- Ties two vertical guide rods lightly to the pallet magazine, part-way down, to limit their sway.
- Datum: the axis of the air cylinder between the rods. u points toward the pallets, y runs across.
- Cylinder barrel: 131 mm diameter at this height.
- Magazine guides: two uprights with their outer faces at u = 72 mm, covering y from 462 to 527 mm on both sides.
- Pallets slide at u = 80 mm and must not touch the part.
- Rod collars: each is held by two M6 screws from below, at u = 59 mm and y = 97 and 123 mm, on both sides.
- Load: take 50 N toward or away from the pallets at each collar. The lifting moment is carried elsewhere.
- Quantity: 24 a year.

The narrow place is between the barrel, which reaches u = 65.5 mm, and the pallets at 80 mm. A neck from 67 to 77 mm fits there, with 1.5 mm to the barrel and 3 mm to the pallets. Outside the barrel the plate widens to 31 mm, then runs out to its ends at 26 mm.

It is one flat S235 plate, 12 mm thick, laser cut. The thickness gives the M6 screws two diameters of thread. Its ends lie against the guides' outer faces over 23 mm and are welded there.

With the ends taken as hinged, 50 N at each collar gives 50 x 365 mm = 18 N m in the neck, or 91 MPa over 200 mm³. It would yield at about 130 N per collar, so it can only steady the rods and must not be counted on to guide the lift.

The part in build123d (millimetres):

```python
"""Steady plate."""

from functools import cache
from math import radians, sin, tan
from build123d import *

SIDES = (-1, 1)  # near, far
GUIDE_T = 8
LIFT_GAP = 80
BAR_HALF = 485
STEADY_T = 12
ROD_Y = 110
STEADY_U = 59
STEADY_NECK = (67, 77)
STEADY_SCREW = 13
LIFT_BORE = 125
BIG = {125: (135, 110, 26, 81, 32, 92, 11), 100: (110, 89, 22, 67, 25, 90, 10)}


def outline(points):
    """A face through corners (x, y) or (x, y, radius)."""
    spots, corners = [Vector(p[0], p[1]) for p in points], []
    for i, p in enumerate(spots):
        r = points[i][2] if len(points[i]) > 2 else 0
        a, b = (spots[i - 1] - p).normalized(), (spots[(i + 1) % len(spots)] - p).normalized()
        half = radians(a.get_angle(b)) / 2
        corners.append((p + a * (r / tan(half)), p + (a + b).normalized() * (r / sin(half) - r), p + b * (r / tan(half))) if r else (p,))
    edges = []
    for here, after in zip(corners, corners[1:] + corners[:1]):
        edges += [Edge.make_three_point_arc(*here)] if len(here) > 1 else []
        edges += [Edge.make_line(here[-1], after[0])] if (here[-1] - after[0]).length > 1e-6 else []
    return Face(Wire(edges))


def plate(corners, t, *drilled):
    """A flat piece with through holes, given as (diameter, points)."""
    with BuildPart() as p:
        with BuildSketch():
            add(outline(corners))
            for d, points in drilled:
                with Locations(*points):
                    Circle(d / 2, mode=Mode.SUBTRACT)
        extrude(amount=t)
    return p.part


@cache
def make_steady_plate():
    face, gap = LIFT_GAP - GUIDE_T, BIG[LIFT_BORE][0] / 2 + 2
    back = 2 * STEADY_U - face
    half = [(STEADY_NECK[1], ROD_Y + 20), (face, ROD_Y + 50), (face, BAR_HALF), (back, BAR_HALF), (back, gap, 4), (STEADY_NECK[0], gap, 4)]
    return plate(half + [(p[0], -p[1], *p[2:]) for p in half[::-1]], STEADY_T, (6, [(STEADY_U, s * ROD_Y + k * STEADY_SCREW) for s in SIDES for k in SIDES]))


result = make_steady_plate()
```
